Thin guards close the underside of a gait trainer's waist frame, so that fingers can't reach the links inside. They need fixing points that come down from the deck above.

- Top: the deck's flat steel underside.
- Bottom: the guard's upper face, parallel to the deck and 50 mm below it.
- Each guard is 2.28 mm thick and is held from below by M6 × 10 button-head screws. It comes off for service, so the thread must last.
- Around each point a circle of 25 mm diameter is free.
- Load: a hand pulling at the guard, 100 N in any direction.
- Six per machine, 900 a year.

A length of 12.7 mm round S235 bar does this job. It is faced to 50 mm on the lathe and tapped in the same setting, so the thread stands square to the face that the guard bears on. The other end is welded to the deck.

The screw reaches 10 - 2.28 = 7.7 mm into the post. The M6 thread is 12 mm deep, so the screw can't bottom before it clamps, and the core hole runs 3 mm further for the tap. Around the thread 3.35 mm of wall remains.

A sideways pull of 100 N at the tip bends the root with 5 N m, which is 25 MPa. A 0.5 mm chamfer breaks the lower edge.

The model, in build123d:

```python
"""Guard post."""

from build123d import *

PITCH, TAP_DRILL = {5: 0.8, 6: 1, 8: 1.25, 10: 1.5, 16: 1.5}, {5: 4.2, 6: 5, 8: 6.8, 10: 8.5, 16: 14.5}
LEAD_IN = 0.5
SKIRT_HEIGHT = 50
GUARD_POST_D, GUARD_POST_THREAD = 12.7, 12


def drill(d, depth, way, *mouths):
    with Locations(*(Plane(mouth, z_dir=-Vector(way)) for mouth in mouths)):
        Hole(d / 2, depth)


def tapped(d, depth, way, *mouths):
    """A blind thread, its core drilled three pitches deeper."""
    drill(d, depth, way, *mouths)
    drill(TAP_DRILL[d], depth + 3 * PITCH[d], way, *mouths)


d = GUARD_POST_D
length = SKIRT_HEIGHT
screw = 6
depth = GUARD_POST_THREAD

with BuildPart() as part:
    Cylinder(d / 2, length, align=(Align.CENTER, Align.CENTER, Align.MIN))
    chamfer(part.edges().sort_by(Axis.Z)[0], LEAD_IN)
    tapped(screw, depth, (0, 0, 1), (0, 0, 0))

result = part.part
```
